- One of two upright walls of a robot's torso frame, with the battery between them. Heights count from the frame's base plate, depths from mid-battery.
- Base plate at 0 and deck at 230: each held by three M4 screws, 88 mm from the robot's middle, at depths −48, 0 and 48.
- Battery: flank 84 mm from the middle; M5 threads at depths ±48, heights 35 and 200; 8.5 kg.
- Front and back panels: lie 64 before and behind; M3 at heights 80 and 180. The back shell adds one M3 at height 50.
- Lower covers: M3 into the outer face at height 16, depths 7 and 21 behind the middle.
- Load on each wall: 66 N m fore and aft from loaded arms; 0.4 kN of pull when hoisted.
- Wanted: 200 a year, with one spare for both sides.

One spare serves both sides because the holes in the faces go right through and those in the edges sit in mid-thickness: the wall can simply be slid across. Its holes are also mirrored front to back, so that it cannot be fitted back to front. That costs three more threads: four cover threads where each side uses two, and the back shell's thread on both edges.

It is a flat plate, 128 × 230 × 8 mm. The 8 mm is for the edges, which take M4 threads 14 mm deep and M3 threads 11 mm deep in their middle. The fore-and-aft moment goes into the outer M4 screws, 96 mm apart: 66 / 0.096 = 0.69 kN each. That is modest, so 6061-T6 is enough.

Two windows of 88 × 62 mm take out weight and leave posts 20 mm wide with a 14 mm bar between them. The battery's screws pass through the solid ends.

Milling suits the threads in all four edges: the plate is finished on both faces first, then stood on edge.

The model, in FreeCAD:

```python
"""Cage side, drawn as the left wall. z counts from the ground under the standing robot: the base plate's top is at 1100. +y is the back."""

import FreeCAD as App
import Part
from FreeCAD import Vector

WAIST_Z = 1090
CLEAR = {2: 2.2, 2.5: 2.7, 3: 3.4, 4: 4.5, 5: 5.5, 6: 6.6}


def both(*points):
    """The points, then their mirror images across u = 0 in reverse order."""
    return [*points, *((-p[0], *p[1:]) for p in reversed(points))]


def holes(points, d, depth, direction):
    return [Part.makeCylinder(d / 2, depth, p, direction) for p in points]


CAGE_X = 84
CAGE_Y = 64
CAGE_Z = WAIST_Z + 10
DECK_Z = 1330
CAGE_SCREWS = both(*((CAGE_X + 4, y) for y in (-48, 0, 48)))
BATTERY_SCREWS = both((48, 1135), (48, 1300))
PANEL_SCREWS = both((CAGE_X + 4, 1180), (CAGE_X + 4, 1280))
BACK_SCREWS = both((CAGE_X + 4, 1150), (50, DECK_Z + 5))
BELLY_SCREWS = [(7, 1116), (21, 1116)]

part = Part.makeBox(8, 2 * CAGE_Y, DECK_Z - CAGE_Z, Vector(CAGE_X, -CAGE_Y, CAGE_Z))

cuts = []
for z in (1148, 1224):
    window = Part.makeBox(8, 88, 62, Vector(CAGE_X, -44, z))
    corners = [e for e in window.Edges if abs(e.Length - 8) < 1e-6]
    cuts.append(window.makeFillet(12, corners))
cuts += holes([Vector(CAGE_X, y, z) for y, z in BATTERY_SCREWS], CLEAR[5], 8, Vector(1, 0, 0))
cuts += holes([Vector(CAGE_X, y, z) for y, z in both(*BELLY_SCREWS)], 3, 8, Vector(1, 0, 0))
for z, up in ((CAGE_Z, 1), (DECK_Z, -1)):
    cuts += holes([Vector(x, y, z) for x, y in CAGE_SCREWS[:3]], 4, 14, Vector(0, 0, up))
for s in (1, -1):
    points = [Vector(x, s * CAGE_Y, z) for x, z in [*PANEL_SCREWS[:2], BACK_SCREWS[0]]]
    cuts += holes(points, 3, 11, Vector(0, -s, 0))

result = part.cut(cuts)
Part.show(result)
```
